- Right wall of an incubator chamber, seen and wiped from inside, with rigid foam bonded behind it.
- Datum: chamber floor (height), door frame's front face (depth), chamber side of the wall.
- Floor and roof meet it at 0 and 1,338 mm. From 40.5 to 645.5 mm deep the roof steps up 10 mm, and this wall must close the step's end.
- Back wall: at 750 mm.
- Door frame strip: its tongue stands 14.5 mm outside the chamber face, and the wall must reach it 20 mm deep.
- Shelf rack: M6 inserts, 9 mm body, at 203 and 528 mm deep, each 57, 577 and 1,097 mm up. About 760 N down in all.
- Duct post: M4 inserts, 6 mm body, 665 mm deep, 69, 669 and 1,269 mm up.
- Port sleeve: 56 mm, with a 64 mm rim inside, 410 mm deep, 699 mm up.
- 5 to 60 °C, water, detergent, 70% ethanol.
- 200 a year.

Foam backs the whole wall, so the sheet only has to spread the rack's load into it. Shared by six inserts, 760 N is 127 N each, or 14 MPa of bearing on a 9 mm hole in 1 mm sheet. I therefore use 1 mm stainless 304, which also stands the ethanol.

The blank is laser-cut and has a single fold: a front lip turned 14.5 mm outward, away from the chamber, to meet the frame strip's tongue. The other three edges stay plain and are welded to floor, roof and back.

A tab 10 mm high and 605 mm long on the top edge closes the end of the roof's step. Its corners are chamfered 1 mm.

The port hole is 58 mm. That leaves 1 mm round the sleeve for fitting, and the 64 mm rim still covers the edge by 3 mm.

The model, in FreeCAD:

```python
"""Liner right.

x = 0 lies at mid-height, 669 mm above the chamber floor, and +x points down; y is the depth.
MID_Z, RACK_Z and PORT_Z count from the ground, 211 mm below the chamber floor.
"""

import math

import FreeCAD as App
import Part
from FreeCAD import Vector

T = 1  # the usual folded sheet; inside radii are one thickness
MID_Z = 880
REBATE = 21
ROOM_W, ROOM_H, ROOM_BACK, LIP = 610, 1338, 750, 14.5
DUCT_Y = 650
DUCT_SCREW_Y, POST_SCREWS = DUCT_Y + 15, (-600, 0, 600)
TRAY_PITCH = 130
RACK_T, RACK_Y, RACK_Z, RACK_SPAN = 1.5, 348, 784, 325
UPRIGHT_HOLE = 14
UPRIGHT_HOLE_X = 18.5
HANGER_PITCH = 4 * TRAY_PITCH
PORT_Y = 410
PORT_Z = 910
PORT_D = 56
LAMP_T = 10
LAMP_Y = 343
RECESS = 605


def liner_wall(width):
    """The chamber's face lies on z = 0, with the front lip turned away from it."""
    x = -width / 2
    front = REBATE - T
    bend = front + 2 * T  # y of the bend's axis, which lies at z = 2 * T

    def arc(radius):
        d = radius * math.sqrt(0.5)
        return Part.Arc(
            Vector(x, bend - radius, 2 * T),
            Vector(x, bend - d, 2 * T - d),
            Vector(x, bend, 2 * T - radius),
        ).toShape()

    outside = Part.makePolygon([
        Vector(x, bend, 0),
        Vector(x, ROOM_BACK, 0),
        Vector(x, ROOM_BACK, T),
        Vector(x, bend, T),
    ])
    lip = Part.makePolygon([
        Vector(x, REBATE, 2 * T),
        Vector(x, REBATE, LIP),
        Vector(x, front, LIP),
        Vector(x, front, 2 * T),
    ])
    section = Part.Wire(outside.Edges + [arc(T)] + lip.Edges + [arc(2 * T)])
    return Part.Face(section).extrude(Vector(width, 0, 0))


def hole(x, y, radius):
    return Part.makeCylinder(radius, 3 * T, Vector(x, y, -T))


def liner_side(hand):
    """Pierced for the nuts of rack and duct post; hand is 1 on the right."""
    # shuts the end of the lamp's recess
    tab_x = -hand * (ROOM_H + LAMP_T) / 2
    tab = Part.makeBox(LAMP_T, RECESS, T, Vector(tab_x - LAMP_T / 2, LAMP_Y - RECESS / 2, 0))
    corners = [
        e for e in tab.Edges
        if e.BoundBox.ZLength > T / 2 and hand * (e.CenterOfMass.x - tab_x) < 0
    ]
    tab = tab.makeChamfer(T, corners)
    wall = liner_wall(ROOM_H).fuse(tab).removeSplitter()

    holes = []
    for nuts, d in ((LINER_NUTS, 6), (RACK_NUTS, 9)):
        holes += [hole(hand * (MID_Z - z), y, d / 2) for x, y, z in nuts if x == hand * ROOM_W / 2]
    return wall.cut(holes)


RACK_SIDES = (1, -1)  # right, left
UPRIGHTS = [(s, (u * RACK_SPAN - RACK_T) / 2) for s in RACK_SIDES for u in (-1, 1)]
RACK_NUTS = [
    (s * ROOM_W / 2, RACK_Y + s * (y + UPRIGHT_HOLE_X), RACK_Z + k * HANGER_PITCH + (UPRIGHT_HOLE - 6) / 2)
    for s, y in UPRIGHTS for k in (-1, 0, 1)
]
LINER_NUTS = [(s * ROOM_W / 2, DUCT_SCREW_Y, MID_Z + z) for s in (1, -1) for z in POST_SCREWS]

wall = liner_side(1)
wall = wall.cut(hole(MID_Z - PORT_Z, PORT_Y, PORT_D / 2 + 1))

result = wall
Part.show(result)
```
